This round plate is the turning top of a low pallet robot. It lies on the turning ring of a slewing bearing, 296 mm inside and 384 mm outside, with six M12 threads and two opposite 10 mm dowels, all on a 330 mm circle, each dowel 15° from a thread. A pedestal foot, 380 mm across and 8 mm thick, stands on the plate over the same threads and dowels and brings down 14.7 kN with a tilting moment of 3.2 kN m. Lowered, the plate has to close a round opening of 740 mm in the body's cover. A proximity sensor 278 mm from the axis, just below, senses only steel and must find one home position. Mass counts; 300 a year.

Only the middle of this plate is loaded, squeezed between ring and foot; the rest is a cover. That suits aluminium: 12 mm of 6061-T6 weighs about 11 kg, where steel would weigh 32. It is laser cut to 730 mm, which leaves 5 mm all round in the opening, with a 240 mm bore. A recess, 381 mm across and 6 mm deep, is routed so that the foot gets a true seat, and 6 mm stay under it. Six 13.5 mm holes pass the M12 bolts. One dowel has a round 10 mm hole and sets the position. The other has a 12 x 10 mm slot that points at the first, so it only sets the angle and small errors in spacing don't jam. A hole 278 mm out takes a steel M12 set screw, the flag that the sensor can see. The rim is broken by 0.3 mm for hands.

CAD program (build123d, mm):

```python
"""Lifting plate."""

import math
from build123d import *

def sin(degrees):
    return math.sin(math.radians(degrees))


def cos(degrees):
    return math.cos(math.radians(degrees))


def circle_of(diameter, count, start=0):
    return [(diameter / 2 * cos(start + 360 * k / count), diameter / 2 * sin(start + 360 * k / count)) for k in range(count)]


def by_bearing(bearing, radius):
    """A place in plan, by its angle from -y toward +x."""
    return radius * sin(bearing), -radius * cos(bearing)


UP = (0, 0, 1)
STANDING = (Align.CENTER, Align.CENTER, Align.MIN)
CLEAR = {3: 3.4, 4: 4.5, 5: 5.5, 6: 6.6, 8: 9, 10: 11, 12: 13.5, 16: 17.5}  # ISO 273, medium
LEAD_IN = 0.5
EDGE_BREAK = 0.3  # the cut edges of plates that a hand meets are broken by so much
PLATE_D = 730
PLATE_T = 12
PLATE_BORE = 240
PLATE_RECESS = 6
FRAME_YS = (-198, 256)
SKIRT_T = 2
HOME_X = 186
HOME_SIZE = (40, 49, 12)
FLANGE_D = 380
DOWEL_ANGLE = 15
PEDESTAL_BOLTS = circle_of(330, 6, 30)
DOWELS = circle_of(330, 2, DOWEL_ANGLE)
DOWEL_D = 10
DOWEL_SLOT = 12  # the first dowel places plate and pedestal; the second only clocks them, in a slot that points at the first
HOME_FLAG = (HOME_X, FRAME_YS[0] - SKIRT_T - HOME_SIZE[2] / 2)


def dowel_slot():
    with BuildSketch() as slot:
        with Locations(DOWELS[1]):
            SlotOverall(DOWEL_SLOT, DOWEL_D, rotation=DOWEL_ANGLE)
    return slot.sketch


with BuildPart() as plate:
    Cylinder(PLATE_D / 2, PLATE_T, align=STANDING)
    chamfer(plate.edges().filter_by(GeomType.CIRCLE), EDGE_BREAK)
    with Locations((0, 0, PLATE_T)):
        CounterBoreHole(PLATE_BORE / 2, FLANGE_D / 2 + LEAD_IN, PLATE_RECESS)
    for size, places in ((CLEAR[12], PEDESTAL_BOLTS), (DOWEL_D, DOWELS[:1]), (12, [by_bearing(0, math.hypot(*HOME_FLAG))])):
        with Locations(*places):
            Hole(size / 2)
    extrude(dowel_slot(), PLATE_T, UP, mode=Mode.SUBTRACT)

result = plate.part
```
